Two thin plates, 30 mm apart, form the centre of a spraying drone, and each of its arms puts up to 55 N m into them; behind the battery opening a member must tie the plates together so that they don't slide over each other. Three M5 bolts pass through both plates on one line, at the middle and 52 mm to either side, each inside a spacer sleeve 7.92 mm across and 30 mm long. The plates leave a strip 16 mm wide there, centred on the bolts, and the arms' ends stand 68 mm from the middle on both sides; 200 are needed a year.

Shear between the plates calls for a closed section that touches both, and a rectangular tube gives that straight from the saw. I use 6061-T6, 15 x 30 mm with a 1.5 mm wall: 30 mm fills the gap between the plates, and 15 mm stays inside the 16 mm strip. A length of 128 mm leaves 4 mm to the arms' ends on each side.

The three holes are reamed to 8 mm in a jig, so the 7.92 mm sleeves have only 0.08 mm of play, which adhesive fills. The sleeves also carry the bolts' clamping force, which the thin side walls then don't see. Each hole leaves 3.5 mm of the tube's width on either side.

CAD program (build123d, mm):

```python
"""Cross tube."""

from build123d import *

ARM = 30
ARM_CORNER = 2
SLEEVE_HOLE = 8
BEAM_W = 15
BEAM_WALL = 1.5
BEAMS = {1: (190, (-82, 0, 82)), -1: (128, (-52, 0, 52))}        # fore and aft: length, bolts


def make_beam(length, bolts):
    """It carries the shear between the two plates, from one arm's root to the next."""
    with BuildPart() as tube:
        with BuildSketch(Plane.YZ):
            RectangleRounded(BEAM_W, ARM, ARM_CORNER)
            RectangleRounded(BEAM_W - 2 * BEAM_WALL, ARM - 2 * BEAM_WALL, ARM_CORNER - BEAM_WALL, mode=Mode.SUBTRACT)
        extrude(amount=length / 2, both=True)
        with Locations(*[(x, 0) for x in bolts]):
            Hole(SLEEVE_HOLE / 2)
    return tube.part


result = make_beam(*BEAMS[-1])
```
